Three motor leads have to get past a spinning rotor without touching it, and this part keeps them apart. The leads are 1.2 mm thick and lie side by side at 1.4 mm pitch. Radii are from the motor's axis, heights from the housing's mounting face.

The rotor is 43.5 mm in radius, from 8 to 22.3 mm high, and turns at up to 2,000 rpm. The shell's wall round it has a radius of 47 mm. Below the rotor, the housing offers a radial groove 8 mm wide, its floor at 3.4 mm and its rim at 6 mm. Above, the shell's roof is at 24 mm, with an 8 mm groove up to 26 mm that leads inward to a 10 mm window centred at radius 19.3.

The leads come from the windings at radius 39.5, and leave by the window. It gets warm and greasy in there. We build forty a year.

Only 3.5 mm lie between rotor and shell, and the leads take 1.2 of them. So the duct is a C-shaped channel, open outward: a 0.8 mm wall faces the rotor, and housing and shell close the other side once it is in. The wall's inner face stands at radius 44.4, which leaves 0.9 mm to the rotor; above and below it the gaps are 1.3 and 2 mm. The tightest place is the upper corner, where the wall's 2.1 mm inner radius passes the rotor's edge at 0.66 mm.

The channel is 4.4 mm wide for 4.0 mm of leads, which are bonded in so that they can't creep out. They turn both corners on a 3.6 mm radius.

A foot 7.8 mm wide is bonded into the housing's groove and fixes the duct before the shell goes on. Powder-printed PA12 makes so thin a curved wall without a tool, insulates, and stands grease. It is printed on its side, so the C lies within the layers.

CAD program (OpenSCAD, mm):

```openscad
// Lead duct. Stands between the phase leads and the rotor; the leads are bonded into its channel, which housing and shell then shut.

$fn = 96;
eps = 0.01;

TOP_Z = 37.5;
RIM_Z = 6;
PHASE_PITCH = 1.4;

// their way round the rotor
DUCT_FROM = 39.5;
DUCT_TO = 24.5;
DUCT_BEND_X = 42.3;
DUCT_BEND_Z = [7.7, 21.5];
DUCT_BEND_R = 3.6;

DUCT_WIDE = 6.6;
DUCT_WALL = 0.8;
DUCT_ROOM = 0.7;
DUCT_GROOVE = 8;
DUCT_PLAY = 0.1;
DUCT_LOW = DUCT_BEND_Z[0] - DUCT_BEND_R - DUCT_ROOM;

// Area within the leads' bends, grown by a distance from their middle line.
module bend_side(aside) {
    offset(r = DUCT_BEND_R + aside)
        translate([0, DUCT_BEND_Z[0]])
            square([DUCT_BEND_X, DUCT_BEND_Z[1] - DUCT_BEND_Z[0]]);
}

// Side view of the lead duct, between two distances from the leads' middle line; its ends can run over.
module duct_side(inner, outer, over = 0) {
    difference() {
        bend_side(outer);
        bend_side(inner);
        square([2 * (DUCT_FROM - over), DUCT_BEND_Z[0] + DUCT_BEND_Z[1]], center = true);
        square([2 * (DUCT_TO - over), 2 * TOP_Z], center = true);
    }
}

module duct() {
    difference() {
        union() {
            rotate([90, 0, 0])
                linear_extrude(DUCT_WIDE, center = true)
                    duct_side(-DUCT_ROOM - DUCT_WALL, DUCT_ROOM);

            // its foot is bonded in the housing's groove
            translate([DUCT_FROM, -DUCT_GROOVE / 2 + DUCT_PLAY, DUCT_LOW])
                cube([DUCT_BEND_X + DUCT_BEND_R - DUCT_FROM, DUCT_GROOVE - 2 * DUCT_PLAY, RIM_Z - DUCT_LOW]);
        }

        // channel for the leads
        rotate([90, 0, 0])
            linear_extrude(2 * (PHASE_PITCH + DUCT_ROOM + 0.1), center = true)
                duct_side(-DUCT_ROOM, DUCT_ROOM + 3, eps);
    }
}

duct();
```
